- Holds one arm's reducer and servo under a robot's base and leads the motor's heat into it. 360 a year.
- Datum: shoulder axis; x toward the robot's centre, y up, z from the arm's middle plane to the motor.
- Base at y = 74, up to z = 147: M8 at (x, z) = (-57.5, 61), (-57.5, 136), (0, 61), (0, 136), (57.5, 136); 8 mm dowels at (-30, 61), (-30, 136); 26 mm cable way at (53, 66.5).
- Reducer: 90 pilot with O-ring, z = 56 to 72; 118 flange behind it, whose M5 screw heads reach forward to z = 67.
- Motor adapter: 120 across; its flange lies at z = 148, 120 wide, with M8 at (±50, 46), (±36, -57), (5, -68) and a 6 mm dowel at (18, -66). The leads pass a notch in its top edge, x = 12 to 44, down to y = 48.
- Motor cover at z = 181: M4 at (±68, 85), (±68, -15).
- A key must reach the motor's clamp at x = -14, z = 138.
- The arm turns at z < 41. Peak torque 224 N m.
- Zero is set with the arm level, by a flat key 6 wide at y = 0, x < 0, in a groove in the housing's front and one in the arm's hub.

Heat and alignment both ask for solid aluminium, so I mill the housing from a 6061 block. The 90 pilot bore and the adapter's seat at z = 148 are cut in one set-up, since together they hold the shoulder axis.

Behind the pilot the bore opens to 121 for the reducer's flange and the adapter. A width of 146 leaves 12.5 at each side. The underside is round, radius 73, but centred 15 below the axis. That gives 27.5 of metal under the bore, enough for an M10 x 1 port through which the clamp is tightened and which is then plugged.

The leads come down from the base into a trough 30 deep and pass the adapter's flange through a slot. An O-ring groove runs round the trough. The front face starts at z = 48, clear of the arm, and has a groove for the zeroing key. The M8 thread at (0, 136) breaks into the bore, so its screw needs sealing with thread-locker.

CAD program (CadQuery, mm):

```python
"""Drive housing."""

from math import atan2, degrees, hypot, radians, sqrt, tan
import cadquery as cq

SHOULDER_R = 155
PITCH = {3: 0.5, 4: 0.7, 5: 0.8, 6: 1, 8: 1.25, 10: 1.5, 12: 1.75}
LEAD_IN = 0.5
CORD_GROOVE = 2.5
CORD_DEPTH = 1.55
CORD_AWAY, CORD_BEND = 2.4, 6  # the groove's middle from the opening that it seals; its least radius
GAUGE_W = 6
BASE_Z = 74
LOBE_Y1 = 147
BOLT_DX, BOLT_Y0, BOLT_Y1 = 57.5, 61, 136
HOUSING_BOLTS = [(BOLT_DX, BOLT_Y0), (BOLT_DX, BOLT_Y1), (0, BOLT_Y0), (0, BOLT_Y1), (-BOLT_DX, BOLT_Y1)]  # (x, z) from the shoulder axis, with x outward, as for the dowels; the housing takes them at -x
HOUSING_DOWELS = [(30, BOLT_Y0), (30, BOLT_Y1)]
DOWEL_D, DOWEL_L = 8, 20
DUCT_W, DUCT_AT = 26, (102, 66.5)  # cable way to each housing, which passes the leads' plugs; its x is outward from the robot's centre
HOUSING_HALF, HOUSING_DROP = 73, 15  # the round underside is centred below the axis
HOUSING_FRONT, HOUSING_BACK, HOUSING_EDGE = 48, 181, 4
RIM_FROM, RIM_TOP, RIM_CORNER, RIM_EDGE = 153, 93, 8, 3
LEDGE_FROM, LEDGE_INSET, LEDGE_CORNER, LEDGE_EDGE, LEDGE_END = LOBE_Y1 + 0.2, 3, 2.8, 2, 2.5
HOUSING_BORE, BORE_FLOOR, PILOT_LEAD_IN, GAUGE_DEPTH = 121, 66.5, 1.5, 2
RECESS_HALF, RECESS_TOP, RECESS_DROP, RECESS_CORNER, RECESS_FLOOR = 61, 70, 19, 12, 148  # the adapter's flange lies on its floor
TROUGH = [(SHOULDER_R - DUCT_AT[0], DUCT_AT[1]), (30, 94), (28, 126)]
TROUGH_FLOOR = 44
LEAD_WAY, LEAD_WAY_W = [(23, 59), (33, 59)], 22  # from the trough through the adapter's flange
PORT_M = 10
PORT_PITCH = 1
PORT_THREAD_TO = -73
COVER_SCREW_X, COVER_SCREW_TOP = 68, 85
COVER_SCREWS = [(side * COVER_SCREW_X, y) for side in (1, -1) for y in (COVER_SCREW_TOP, -HOUSING_DROP)]
REDUCER_PILOT = 90
CLAMP_FROM = 131
CLAMP_TO = 145
CLAMP_SCREW_X = 14
CLAMP_AT = (CLAMP_FROM + CLAMP_TO) / 2
ADAPTER_BOLTS, ADAPTER_THREAD_L = [(50, 46), (-50, 46), (-36, -57), (5, -68), (36, -57)], 17
ADAPTER_DOWEL_D, ADAPTER_DOWEL_L, ADAPTER_DOWEL_AT = 6, 16, (18, -66)

HOUSING_TOP = cq.Plane((0, BASE_Z, 0), (1, 0, 0), (0, 1, 0))  # its y runs along -z
RECESS_PLANE = cq.Plane((0, 0, RECESS_FLOOR), (1, 0, 0), (0, 0, 1))
BACK_PLANE = cq.Plane((0, 0, HOUSING_BACK), (1, 0, 0), (0, 0, 1))


def turned(*points):
    """A closed outline of (radius, z) corners, revolved about Z."""
    return cq.Workplane("XZ").polyline(points).close().revolve(360, (0, 0, 0), (0, 1, 0))


def drilled(diameter, depth, lead_in=0):
    """The room of a blind hole that goes down from z = 0 and ends in the drill's point."""
    r = diameter / 2
    mouth = [(r + lead_in, 0), (r, -lead_in)] if lead_in else [(r, 0)]
    return turned((0, 0), *mouth, (r, -depth), (0, -depth - r * tan(radians(20))))


def tapped(size, depth):
    """The room of a blind thread, with its tap drill three pitches deeper."""
    thread = cq.Workplane("XY").circle(size / 2).extrude(-depth)
    return drilled(size - PITCH[size], depth + 3 * PITCH[size]).union(thread)


def at_points(tool, plane, points):
    """Copies of a hole's room at points of a plane."""
    room = tool.val()
    return cq.Workplane(plane).pushPoints(points).eachpoint(lambda loc: room.moved(loc), True)


def way(plane, points, width, depth):
    """A slot with round ends through a row of points, cut down from a plane."""
    slot = cq.Workplane(plane)
    for a, b in zip(points, points[1:]):
        dx, dy = b[0] - a[0], b[1] - a[1]
        leg = (
            cq.Workplane(plane)
            .pushPoints([((a[0] + b[0]) / 2, (a[1] + b[1]) / 2)])
            .slot2D(hypot(dx, dy) + width, width, degrees(atan2(dy, dx)))
            .extrude(-depth)
        )
        slot = slot.union(leg)
    return slot


def trough(width, depth):
    """The cable trough, down from the housing's top."""
    return way(HOUSING_TOP, [(x, -z) for x, z in TROUGH], width, depth)


def seal_side(grow):
    """The room within one side of the O-ring's groove round the trough."""
    half = DUCT_W / 2 + CORD_AWAY + grow
    x, z = TROUGH[1]
    inside_bend = cq.selectors.NearestToPointSelector((x + half, BASE_Z, z + 0.4 * half))
    return trough(2 * half, CORD_DEPTH).edges("|Y").edges(inside_bend).fillet(CORD_BEND - grow)


def u_block(half, top, drop, corner, z0, z1):
    """The section of housing and cover, flat on top and round below, from z0 to z1."""
    block = (
        cq.Workplane("XY", origin=(0, 0, z0))
        .moveTo(half, -drop)
        .lineTo(half, top)
        .lineTo(-half, top)
        .lineTo(-half, -drop)
        .threePointArc((0, -drop - half), (half, -drop))
        .close()
        .extrude(z1 - z0)
    )
    return block.edges("|Z").edges(">Y").fillet(corner) if corner else block


def corner_waste(workplane, x, y, r):
    """What rounding takes off a corner at the high x and low y of a section."""
    mid = r * (1 - sqrt(0.5))
    return (
        workplane.moveTo(x - r, y)
        .lineTo(x, y)
        .lineTo(x, y + r)
        .threePointArc((x - mid, y + mid), (x - r, y))
        .close()
    )


housing = u_block(HOUSING_HALF, BASE_Z, HOUSING_DROP, 0, HOUSING_FRONT, LEDGE_FROM)
housing = housing.faces("<Z").edges("not >Y").fillet(HOUSING_EDGE)
housing = housing.union(u_block(HOUSING_HALF, RIM_TOP, HOUSING_DROP, RIM_CORNER, LEDGE_FROM, HOUSING_BACK))

# the ledge beside the base is set in from the rim
housing = housing.cut(
    cq.Workplane("XY", origin=(0, RIM_TOP - LEDGE_INSET, 0))
    .box(4 * HOUSING_HALF, RIM_TOP, RIM_FROM, centered=(True, False, False))
)
side, end = 20, HOUSING_HALF - LEDGE_INSET
ledge_plane = cq.Workplane("XZ", origin=(0, BASE_Z, 0))
ledge_end = corner_waste(ledge_plane, end, LEDGE_FROM, LEDGE_END).extrude(-RIM_TOP)  # the ledge's ends are round
ledge_notch = (
    cq.Workplane("XZ", origin=(0, BASE_Z, 0))
    .moveTo(end + side / 2, RIM_FROM - side / 2)
    .rect(side, side)
    .extrude(-RIM_TOP)
    .edges("|Y")
    .fillet(LEDGE_CORNER)  # round inside corners
)
for notch in (ledge_end, ledge_notch):
    housing = housing.cut(notch).cut(notch.mirror("YZ"))

# the front edges of rim and ledge are round
for y, z, r in ((RIM_TOP, RIM_FROM, RIM_EDGE), (RIM_TOP - LEDGE_INSET, LEDGE_FROM, LEDGE_EDGE)):
    housing = housing.cut(corner_waste(cq.Workplane("YZ"), y, z, r).extrude(HOUSING_HALF, both=True))

pilot, bore, c = REDUCER_PILOT / 2, HOUSING_BORE / 2, PILOT_LEAD_IN
housing = housing.cut(
    turned((0, HOUSING_FRONT), (pilot + c, HOUSING_FRONT), (pilot, HOUSING_FRONT + c), (pilot, BORE_FLOOR - c), (pilot + c, BORE_FLOOR), (bore, BORE_FLOOR),
           (bore, HOUSING_BACK), (0, HOUSING_BACK))
)
housing = housing.cut(u_block(RECESS_HALF, RECESS_TOP, RECESS_DROP, RECESS_CORNER, RECESS_FLOOR, HOUSING_BACK))
housing = housing.cut(way(RECESS_PLANE, LEAD_WAY, LEAD_WAY_W, RECESS_FLOOR - TROUGH[-1][1]))

# the gauge's groove, which faces the hub's when the arm is level
housing = housing.cut(
    cq.Workplane("XY", origin=(-HOUSING_HALF, 0, HOUSING_FRONT))
    .box(HOUSING_HALF, GAUGE_W, GAUGE_DEPTH, centered=(False, True, False))
)

housing = housing.cut(trough(DUCT_W, BASE_Z - TROUGH_FLOOR))
housing = housing.cut(seal_side(CORD_GROOVE / 2).cut(seal_side(-CORD_GROOVE / 2)))

port = cq.Workplane("XZ", origin=(-CLAMP_SCREW_X, PORT_THREAD_TO, CLAMP_AT))
housing = housing.cut(port.circle(PORT_M / 2).extrude(HOUSING_HALF))
housing = housing.cut(port.circle((PORT_M - PORT_PITCH) / 2).extrude(HOUSING_HALF / 2, both=True, combine=False))

housing = housing.cut(at_points(tapped(8, ADAPTER_THREAD_L), RECESS_PLANE, ADAPTER_BOLTS))
housing = housing.cut(at_points(drilled(ADAPTER_DOWEL_D, ADAPTER_DOWEL_L / 2 + 2, LEAD_IN), RECESS_PLANE, [ADAPTER_DOWEL_AT]))
housing = housing.cut(at_points(tapped(4, 10), BACK_PLANE, COVER_SCREWS))
housing = housing.cut(at_points(tapped(8, 18), HOUSING_TOP, [(-x, -z) for x, z in HOUSING_BOLTS]))
housing = housing.cut(at_points(drilled(DOWEL_D, DOWEL_L / 2 + 2, LEAD_IN), HOUSING_TOP, [(-x, -z) for x, z in HOUSING_DOWELS]))

result = housing
```
